- Gives a small servo rotor some metal that can be cut away to balance it, at each end of the magnets.
- Sits on a steel shaft seat of 12.97 diameter, against the end of the rotor core. There is 3 mm of seat for it beside the core.
- The shaft's seat is ground, and the ring is pushed along it from one end; it must stay put at 9,000 rpm and 120 °C without a key.
- The rotor passes through a stator bore of 24 during assembly and runs in it.
- It must not carry the magnets' field from pole to pole.
- 40,000 a year.

Steel would short-circuit the magnets' ends, so the ring is brass. C360 also cuts cleanly, both on the lathe and when the rotor is balanced. It is turned, bored and parted from bar.

The bore is 12.935 mm, held to H6, which makes it 0.035 mm tight on the shaft. Brass grows more than steel and loses about 0.012 mm of that at 120 °C, so between a third and two thirds of the grip remains, depending on the bore's tolerance, and no key is needed.

At 21.8 mm outside, the ring clears the stator by 1.1 mm all round. With the 3 mm thickness that the seat allows, it weighs about 6 g. Cutting 0.1 g away at a radius of 9 mm corrects 0.9 g mm. One face has 0.3 mm chamfers, and the one in the bore leads it onto the shaft.

The part in CadQuery (millimetres):

```python
"""Balancing ring."""

import cadquery as cq

ROTOR_BORE = 13
ROTOR_PLAY = 0.03
CORE_SEAT_D = ROTOR_BORE - ROTOR_PLAY
RING_D, RING_T, RING_EDGE, RING_FIT = 21.8, 3, 0.3, 0.035  # brass loses 0.012 of its fit at 120 C
RING_BORE = CORE_SEAT_D - RING_FIT

ring = (
    cq.Workplane("XY")
    .circle(RING_D / 2)
    .circle(RING_BORE / 2)
    .extrude(RING_T)
    .faces("<Z")
    .edges()
    .chamfer(RING_EDGE)
)

result = ring
```
